A drone's lift motor has to be joined to the end of its arm tube by one part, 1,500 a year. Take the rotor axis as x = y = 0 and the spray nozzle's mounting face as z = 0. The tube, 39.9 to 40.1 mm outside, lies along x at z = 25 and enters from the rear as far as x = 24, and has to be levelled before it is fixed for good. The motor sits at z = 58 on four M4 screws at x ±25, y ±31, with a 66 mm spigot 1 mm deep and a 3 mm dowel at (30, -20.5). The nozzle needs six M3 threads at x -27, -7 and 13, y ±10, whose screws must not reach the tube. Side covers take M3 screws at x ±37, z 51.5, on faces at y ±23.5. Leads up to 4 mm thick pass between tube and motor, then turn back into the tube's front end. The motor lifts with 223 N and reacts 8.7 N m about its axis, outdoors in spray.

Nearly every face here runs parallel to the tube, so I extrude the section in 6061-T6 and saw it to 83.6 mm. Ring, motor wings, nozzle pad and clamping lug then need no milling from a block.

The ring is 46 mm outside and bored to 40.15 mm, which leaves 2.9 mm of wall. A 1 mm slit at z = 42.2 lets three M4 screws close it on the tube. Once the ring grips, the slit shuts at its outer edge and props the lug, so the lug does not go on bending.

The bore stops at x = 24 against a 37.6 mm lip, which locates the tube. The ring itself ends at x = 27, while the wings run on to carry the front cover screws; that gap is where the leads turn back. The nozzle holes are blind, 5.8 mm deep, so no screw can touch the tube. Two 4 mm rivets at x = 12 fix the tube once it is level, and shallow flats seat their heads.

The model, in build123d:

```python
"""Tube clamp."""

from build123d import *

TUBE_Z = 25
SOCKET_D, SOCKET_DEPTH = 40.15, 65.8
CLAMP_END, RING_R, RING_END, LIP_D = 41.8, 23, 27, 37.6
SEAT_Z, FLANGE_Z, FLANGE_Y, FLANGE_END = 58, 51.5, 35.5, 29.5  # motor seat
WING_IN, WING_OUT, WING_Z = 17.5, 23.5, 46.5
LUG_Z, LUG_Y, LUG_END, LUG_CORNER, SLIT_Z, SLIT = 35.6, 33, 18, 3, 42.2, 1  # once the ring grips a tube of 39.9 to 40.1, the slit shuts at its outer edge and props the lug
CLAMP_SCREWS, CLAMP_THREAD, CLAMP_DRILL = [(x, 27) for x in (-10, 0, 10)], 9.8, 11  # M4, tightened to 1.5 N m; depths above the slit
MOTOR_SCREWS = [(x, y) for x in (-25, 25) for y in (-31, 31)]
DOWEL = (30, -20.5)
DOWEL_D = 3
DOWEL_LENGTH = 6
PAD_Y, SPRAYER_HOLES = 13, [(x, y) for x in (-27, -7, 13) for y in (-10, 10)]  # sprayer face: six M3 on a 20 mm grid
SPRAYER_THREAD, SPRAYER_DRILL = 5, 5.8  # blind, so that no screw can reach the tube; a screw may enter by 4.2
RIVET_X = CLAMP_END - 29.8
RIVET_HOLE = 4.2
RIVET_FACE = 22.6
CLEAR = {2.5: 2.7, 3: 3.4, 4: 4.5, 5: 5.5}  # clearance holes
COVER_SCREW_X = 37
COVER_SCREW_Z = 51.5
SPIGOT_R = 33
SPIGOT_H = 1
MIN, MID, MAX = Align.MIN, Align.CENTER, Align.MAX
UP, DOWN = (MID, MID, MIN), (MID, MID, MAX)


def shape(points, radius=0, plane=Plane.XY):
    """A face through points, with its corners rounded; its normal is the plane's."""
    area = sum(a[0] * b[1] - a[1] * b[0] for a, b in zip(points, [*points[1:], points[0]]))
    with BuildSketch(plane) as sketch:
        Polygon(*(points if area > 0 else points[::-1]), align=None)
        if radius:
            fillet(sketch.vertices(), radius)
    return sketch.sketch


def box_outline(a0, a1, b0, b1):
    return [(a0, b0), (a1, b0), (a1, b1), (a0, b1)]


def level(z):
    return Plane.XY.offset(z)


def across(x):
    """The plane at x, with y and z as its axes."""
    return Plane.YZ.offset(x)


def beside(y):
    """The plane at y, with x and z as its axes; its normal is -y."""
    return Plane.XZ.offset(-y)


def clamp_section():
    """The extruded section: a ring, two wings with the motor flanges, the sprayer pad and the lug on its web."""
    wing = [(10, 42), (15.5, 41), (17, SLIT_Z + SLIT + 0.2), (WING_OUT, WING_Z), (WING_OUT, FLANGE_Z), (FLANGE_Y, FLANGE_Z), (FLANGE_Y, SEAT_Z), (WING_IN, SEAT_Z), (WING_IN, 50), (10, 45)]
    with BuildSketch() as section:
        with Locations((0, TUBE_Z)):
            Circle(RING_R)
        add(shape(wing))
        add(shape([(-y, z) for y, z in wing]))
        add(shape([(1 - PAD_Y, 0), (PAD_Y - 1, 0), (PAD_Y, 1), (PAD_Y, 10), (-PAD_Y, 10), (-PAD_Y, 1)]))
        add(shape([(14, TUBE_Z + 14), (RING_R - 2, TUBE_Z), (RING_R, TUBE_Z), (RING_R, LUG_Z), (LUG_Y, LUG_Z), (LUG_Y, SLIT_Z), (14, SLIT_Z)]))
        add(shape([(15, SLIT_Z), (LUG_Y, SLIT_Z), (LUG_Y, FLANGE_Z), (WING_IN + 1, FLANGE_Z)]))
        with Locations((0, TUBE_Z)):
            Circle(LIP_D / 2, mode=Mode.SUBTRACT)
    return section.sketch


with BuildPart() as clamp:
    extrude(across(-CLAMP_END) * clamp_section(), 2 * CLAMP_END, dir=(1, 0, 0))
    with BuildSketch(across(-CLAMP_END)):
        with Locations((0, TUBE_Z)):
            Circle(SOCKET_D / 2)
    extrude(amount=SOCKET_DEPTH, mode=Mode.SUBTRACT)
    with Locations(across(-CLAMP_END) * Pos(0, TUBE_Z)):
        Cone(SOCKET_D / 2 + 0.5, SOCKET_D / 2, 0.5, align=UP, mode=Mode.SUBTRACT)  # lead-in
    # the ring ends early, so that the leads can turn back over it
    extrude(shape(box_outline(-40, 40, -1, WING_Z), plane=across(RING_END)), 20, mode=Mode.SUBTRACT)
    extrude(shape(box_outline(-WING_IN, WING_IN, 40, 60), plane=across(RING_END)), 20, mode=Mode.SUBTRACT)
    for way in (1, -1):
        for side in (1, -1):
            extrude(shape(box_outline(way * FLANGE_END, way * 50, side * WING_OUT, side * 40), plane=level(FLANGE_Z)), 10, mode=Mode.SUBTRACT)
        extrude(shape(box_outline(way * LUG_END, way * 60, TUBE_Z, FLANGE_Z), LUG_CORNER, beside(WING_OUT)), -15, mode=Mode.SUBTRACT)
        with Locations(Plane((RIVET_X, way * RIVET_FACE, TUBE_Z), z_dir=(0, way, 0))):
            Cylinder(4.5, 2, align=UP, mode=Mode.SUBTRACT)  # spot face for the rivet's head
    extrude(shape(box_outline(-50, 50, 5, 40), plane=level(SLIT_Z)), SLIT, mode=Mode.SUBTRACT)
    with Locations((0, 0, SEAT_Z)):
        Cylinder(SPIGOT_R + 0.05, SPIGOT_H + 0.2, align=DOWN, mode=Mode.SUBTRACT)
    with Locations(level(SEAT_Z)):
        with Locations(*MOTOR_SCREWS):
            Hole(CLEAR[4] / 2, SEAT_Z - FLANGE_Z)
        with Locations(DOWEL):
            Hole(DOWEL_D / 2 + 0.015, DOWEL_LENGTH / 2 + 1)
    with Locations(*[(x, y, SLIT_Z) for x, y in CLAMP_SCREWS]):
        Cylinder(CLEAR[4] / 2, SLIT_Z - LUG_Z, align=DOWN, mode=Mode.SUBTRACT)
        Cylinder(2, SLIT + CLAMP_THREAD, align=UP, mode=Mode.SUBTRACT)  # M4
        Cylinder(1.65, SLIT + CLAMP_DRILL, align=UP, mode=Mode.SUBTRACT)
    with Locations(*SPRAYER_HOLES):
        Cylinder(1.5, SPRAYER_THREAD, align=UP, mode=Mode.SUBTRACT)  # M3
        Cylinder(1.25, SPRAYER_DRILL, align=UP, mode=Mode.SUBTRACT)
    with Locations(beside(0)):
        with Locations((RIVET_X, TUBE_Z)):
            Cylinder(RIVET_HOLE / 2, 60, mode=Mode.SUBTRACT)
        with Locations((COVER_SCREW_X, COVER_SCREW_Z), (-COVER_SCREW_X, COVER_SCREW_Z)):
            Cylinder(1.5, 60, mode=Mode.SUBTRACT)  # M3

result = clamp.part
```
